One bolt is the axle and clamp of a pair of pinking shears, of which 100,000 are made a year for use in damp hands. Measured from the underside of its head, it is fixed in a 2.5 mm blade and a 5 mm spacer, both with 6 H7 holes, and carries a turning blade with a 6 H7 hole from 7.5 to 10 mm, a 0.8 mm washer that must not turn on it, and two disc springs of 6.2 mm bore up to 12 mm; an M4 nut has its thread from 14 to 16.8 mm. The turning blade pushes sideways with up to 560 N, the springs pull with 250 N, and the outside must be smooth to cloth and offer no tool grip while the nut is turned.

A smooth head means the bolt must resist the nut's torque by its fit. The neck is ground to 6.025 mm and pressed into both fixed holes. Beyond it the journal is 5.95 mm, which leaves 0.05 to 0.06 mm for the turning blade and also centres the springs.

The side load acts about 6 mm from the fixed blade. Even without help from the spacer, bending is 560 × 6 / 21.5 = 156 MPa, modest for stainless 420 hardened to about 45 HRC.

Two flats, 4.5 mm apart, start 0.5 mm before the washer and key it. The journal ends at 12 mm and the M4 end at 17 mm, just past the nut.

The bolt is cold headed with its flats, and the thread is rolled. Neck and journal are ground after hardening. The head is a 13 mm dome, 3 mm high, with a rounded rim.

The part in CadQuery (millimetres):

```python
"""Pivot bolt."""

import cadquery as cq

SHEET = 2.5
PLATE_GAP = 5  # between the two plates
PIVOT_D = 6  # H7
HEAD_D, HEAD_HIGH, HEAD_RIM, HEAD_R = 13, 3, 0.8, 0.3
NECK_D = PIVOT_D + 0.025  # ground, pressed through thumb blade and spacer
NECK_LONG, NECK_LEAD = SHEET + PLATE_GAP - 0.4, 0.3
JOURNAL_D, JOURNAL_LONG = PIVOT_D - 0.05, 12  # hardened and ground; runs on through washer and springs
FLATS, FLATS_FROM = 4.5, 2 * SHEET + PLATE_GAP - 0.5  # key the washer
THREAD_D, THREAD_PITCH, BOLT_LONG = 4, 0.7, 17  # M4


def dome(high, rim):
    """The radius of a domed head, from its height and its rim."""
    return ((HEAD_D / 2) ** 2 + (high - rim) ** 2) / (2 * (high - rim))


point = THREAD_PITCH * 0.6
bolt = (
    cq.Workplane("XZ")
    .moveTo(0, HEAD_HIGH)
    .radiusArc((HEAD_D / 2, HEAD_RIM), dome(HEAD_HIGH, HEAD_RIM))
    .lineTo(HEAD_D / 2, 0)
    .lineTo(NECK_D / 2, 0)
    .lineTo(NECK_D / 2, -NECK_LONG)
    .lineTo(JOURNAL_D / 2, -NECK_LONG - NECK_LEAD)
    .lineTo(JOURNAL_D / 2, -JOURNAL_LONG)
    .lineTo(THREAD_D / 2, -JOURNAL_LONG)
    .lineTo(THREAD_D / 2, point - BOLT_LONG)
    .lineTo(THREAD_D / 2 - point, -BOLT_LONG)
    .lineTo(0, -BOLT_LONG)
    .close()
    .revolve(360, (0, 0, 0), (0, 1, 0))
    .edges("%CIRCLE")
    .filter(lambda e: e.IsClosed() and e.radius() > PIVOT_D / 2 and e.Center().z > -0.1)
    .fillet(HEAD_R)
)

# the flats
flats = (
    cq.Workplane("XY", origin=(0, 0, -FLATS_FROM))
    .rarray(FLATS + HEAD_D, 1, 2, 1)
    .rect(HEAD_D, HEAD_D)
    .extrude(-BOLT_LONG)
)

result = bolt.cut(flats)
```
